- A 5 inch propeller for a quadcopter, turning anticlockwise seen from above.
- It sits on a grooved metal face 12.6 across, on a 5 mm shaft with an M5 thread. The thread starts 4 above the face and the shaft ends 12.8 above it.
- The nut is 5.5 high, with an 11.4 flange that must seat flat.
- The rotor under it slopes from 1 below the face at radius 10.5 to 2.1 below at radius 14.2.
- The nearest fixed part is 66 from the axis.
- The motor gives 0.1 N m for good and 0.22 at peak. About 12.5 N of thrust is wanted at 30,000 rpm. In bursts the propeller can reach 36,500 rpm, and its blades must hold there.
- Students crash it, so it should bend before it shatters.
- 6,000 a year.

Polycarbonate is tough, and at this number a mould pays. Three blades reach 63.5 mm radius. Their pitch is about 100 mm over the working part, which asks for an estimated 0.13 N m at 30,000 rpm, so that speed is for bursts. Thrust is to be tested.

Each blade weighs about 0.75 g with its centre near radius 30, and pulls with 330 N at 36,500 rpm. The root therefore swells from 1.5 mm thick at radius 22 to 2.4 mm at 9.5. Its section there is about 20 mm², and the pull alone gives 16.5 MPa. Bending brings that to about 27 MPa, and the blade to 35 MPa at most further out. Polycarbonate yields near 60 MPa, so the blades hold in bursts. Leading edges stay near 1 mm thick, and the trailing edge thins to 0.3 mm towards the tip.

The hub is 6.5 mm high, so the shaft's end passes right through the nut. Six small cores from below thin its thick wall. The gate lies in a well 0.6 mm deep, so its stub cannot lift the nut's flange.

CAD program (CadQuery, mm):

```python
"""CCW propeller."""

import math
import cadquery as cq

DRAFT = 0.7
HUB_D, HUB_H, HUB_BORE, BLADES = 13.4, 6.5, 5.1, 3
HUB_CORE_D, HUB_CORE_H, HUB_CORE_R = 1.6, 4, 4.6
GATE_WELL_D, GATE_WELL_DEPTH = 2.2, 0.6  # keeps the gate's vestige below the nut's flange
LEADING_EDGE = 1.05
AEROFOIL = [(0, 0), (0.15, 0.7), (0.4, 1), (0.75, 0.93), (0.88, 0.62), (1, 0)]  # along the chord; share of the swell over the nearer edge
BLADE = [(4, 3.8, 4.4, -3.4, 1.6, 4.4, 1.05, 0), (6, 4.3, 4.8, -3.7, 1.2, 3.9, 1.05, 0.1), (7.5, 4.6, 5.2, -3.9, 0.8, 2.9, 1.05, 0.25), (9.5, 4.8, 5.5, -4.1, 0.3, 2.4, 1.05, 0.35),
         (13, 5.2, 5.7, -4.3, -0.5, 1.9, 1.05, 0.4), (22, 5.5, 5.8, -4.6, -1.2, 1.5, 1.05, 0.5), (32, 4.9, 5.7, -4.9, 0.7, 1.25, 1, 0.45), (42, 3.3, 5.5, -5.3, 2.2, 1.15, 0.6, 0.4),
         (52, 0.8, 5.4, -6.2, 3.3, 1.1, 0.35, 0.3), (58.5, -1.3, 5.4, -7.2, 3.9, 1.1, 0.3, 0.2), (61.5, -3.1, 5.3, -7.7, 4.2, 1.1, 0.3, 0.1), (63, -5.6, 5.1, -7.9, 4.6, 1.1, 0.4, 0)]
SLOPE = math.tan(math.radians(DRAFT))


def blade_section(station):
    """A cambered aerofoil: a round nose, and a thin trailing edge."""
    x, y0, z0, y1, z1, thickness, trailing, camber = station
    lead, trail, steps = cq.Vector(x, y0, z0), cq.Vector(x, y1, z1), [s for s, _ in AEROFOIL]
    along, edges = (trail - lead).normalized(), [LEADING_EDGE if s < 0.5 else trailing for s in steps]
    halves = [(edge + (thickness - edge) * share) / 2 for edge, (_, share) in zip(edges, AEROFOIL)]
    up, start, end = cq.Vector(0, along.z, -along.y), lead + along * (halves[0] * 0.8), trail - along * (halves[-1] * 0.8)
    upper, lower = ([start + (end - start) * s + up * (4 * camber * s * (1 - s) + side * half) for s, half in zip(steps, halves)] for side in (1, -1))
    return cq.Wire.assembleEdges([
        cq.Edge.makeSpline(upper, parameters=steps),
        cq.Edge.makeThreePointArc(upper[-1], trail, lower[-1]),
        cq.Edge.makeSpline(lower, parameters=steps),
        cq.Edge.makeThreePointArc(lower[0], lead, upper[0]),
    ])


def propeller_blade():
    return cq.Workplane(obj=cq.Solid.makeLoft([blade_section(s) for s in BLADE]))


def make_ccw_propeller():
    blade, ends = propeller_blade(), (HUB_D - HUB_H * SLOPE) / 2
    part = (
        cq.Workplane("XZ")
        .polyline([(0, 0), (ends, 0), (HUB_D / 2, HUB_H / 2), (ends, HUB_H), (0, HUB_H)])
        .close()
        .revolve(360, (0, 0, 0), (0, 1, 0))
    )
    for k in range(BLADES):
        part = part.union(blade.rotate((0, 0, 0), (0, 0, 1), k * 360 / BLADES))

    bore = cq.Workplane("XY").circle(HUB_BORE / 2).extrude(HUB_H)
    cores = (
        cq.Workplane("XY")
        .polarArray(HUB_CORE_R, 30, 360, 2 * BLADES)
        .circle(HUB_CORE_D / 2)
        .extrude(HUB_CORE_H, taper=DRAFT)
    )
    gate_well = (
        cq.Workplane("XY", origin=(HUB_CORE_R, 0, HUB_H))
        .circle(GATE_WELL_D / 2)
        .extrude(-GATE_WELL_DEPTH, taper=DRAFT)
    )
    return part.cut(bore).cut(cores).cut(gate_well)


result = make_ccw_propeller()
```
